On a tile saw the cutting head hangs under a rail. This piece reaches from the head up and over the rail, points at a scale there, and meets the stops that limit or lock the head. One a machine, 3,000 a year.

Datum: the line through two 5.5 mm holes, 94 mm apart, on the flat top of the head's bracket; the line runs parallel to the rail. The rail's side is 23 mm from it and the rail's top 79 mm up. Two stop blocks slide along the rail's top, centred 54 mm from the line, each 20 mm wide and 9 mm high. The scale starts at 73 mm. On the line's other side a handle begins at 17 mm.

When the saw is parked on end, the head hangs on this piece: 200 N along the rail, with bumps. Expect splashes.

The load lies along the rail, at the end of a tall bent arm, so it twists the upright. That calls for strong sheet: S355, 3 mm, laser cut, folded twice and zinc plated.

The foot is 110 mm long for the two M5 screws and ends 10 mm behind their line, clear of the handle. The upright is 40 mm wide and passes the rail with 4 mm to spare. The finger lies 2 mm above the rail, so the stop blocks meet it on its edge. It is 20 mm wide there and ends in a point at the scale's edge.

At 200 N the upright bends by 200 × 80 = 16,000 N·mm over 3 × 40²/6 = 800 mm³, 20 MPa. The blocks push 36.5 mm to one side of it, and this twist of 7,300 N·mm gives 3 × 7,300/(40 × 3²) ≈ 61 MPa of shear. Both are far below what S355 bears.

CAD program (FreeCAD, mm):

```python
"""Indicator."""

import math

import FreeCAD as App
import Part
from FreeCAD import Vector

PLATE = 3
CLEAR = {4: 4.5, 5: 5.5, 6: 6.6, 8: 9, 20: 20.5}  # holes for screws
PIVOT_Z = 715
RAIL_H = 66
RAIL_Z = 181
SPINDLE_Z = 820
TOP_Z = 63
FINGER_W = 20
FINGER_ROOT = 40
FINGER_SCREW = 47
FINGER_H = PIVOT_Z + RAIL_Z + RAIL_H + 5 - SPINDLE_Z - TOP_Z

half, root, heel, base = FINGER_W / 2, FINGER_ROOT / 2, 13, FINGER_SCREW + 8
inner, outer = PLATE, 2 * PLATE  # bend radii
low, high = outer, FINGER_H - outer  # heights of the bend axes
front = heel + outer  # outside face of the upright
tip_x = front + inner  # where the tip's flat begins
diag = math.sqrt(0.5)


def vertical_edges(shape, x):
    """The edges of shape that run along Z at the given x."""
    return [
        e for e in shape.Edges
        if abs(e.CenterOfMass.x - x) < 1e-6
        and abs(e.tangentAt(e.FirstParameter).z) > 0.999
    ]


def side(x, z):
    """A point of the upright's profile, on its -Y side."""
    return Vector(x, -root, z)


foot = Part.makeBox(heel + 10, 2 * base, PLATE, Vector(-10, -base, 0))
foot = foot.makeFillet(4, vertical_edges(foot, -10))
foot = foot.makeFillet(2, vertical_edges(foot, heel))

# The upright with the bends at its two ends
profile = [
    Part.Arc(
        side(heel, 0),
        side(heel + outer * diag, low - outer * diag),
        side(front, low),
    ),
    Part.LineSegment(side(front, low), side(front, high)),
    Part.Arc(
        side(front, high),
        side(tip_x - inner * diag, high + inner * diag),
        side(tip_x, high + inner),
    ),
    Part.LineSegment(side(tip_x, high + inner), side(tip_x, FINGER_H)),
    Part.Arc(
        side(tip_x, FINGER_H),
        side(tip_x - outer * diag, high + outer * diag),
        side(front - PLATE, high),
    ),
    Part.LineSegment(side(front - PLATE, high), side(front - PLATE, low)),
    Part.Arc(
        side(front - PLATE, low),
        side(heel + inner * diag, low - inner * diag),
        side(heel, PLATE),
    ),
    Part.LineSegment(side(heel, PLATE), side(heel, 0)),
]
upright = Part.Face(Part.Wire([c.toShape() for c in profile]))
upright = upright.extrude(Vector(0, 2 * root, 0))

outline = [
    (0, -root), (5, -root), (16, -half), (42, -half), (52, 0),
    (42, half), (16, half), (5, root), (0, root), (0, -root),
]
tip = Part.Face(Part.makePolygon(
    [Vector(tip_x + x, y, FINGER_H - PLATE) for x, y in outline]
))
tip = tip.extrude(Vector(0, 0, PLATE))
tip = tip.makeFillet(1.5, vertical_edges(tip, tip_x + 52))

screws = [
    Part.makeCylinder(CLEAR[5] / 2, PLATE, Vector(0, y, 0))
    for y in (-FINGER_SCREW, FINGER_SCREW)
]

finger = foot.cut(screws).fuse(upright).fuse(tip).removeSplitter()

result = finger
Part.show(result)
```
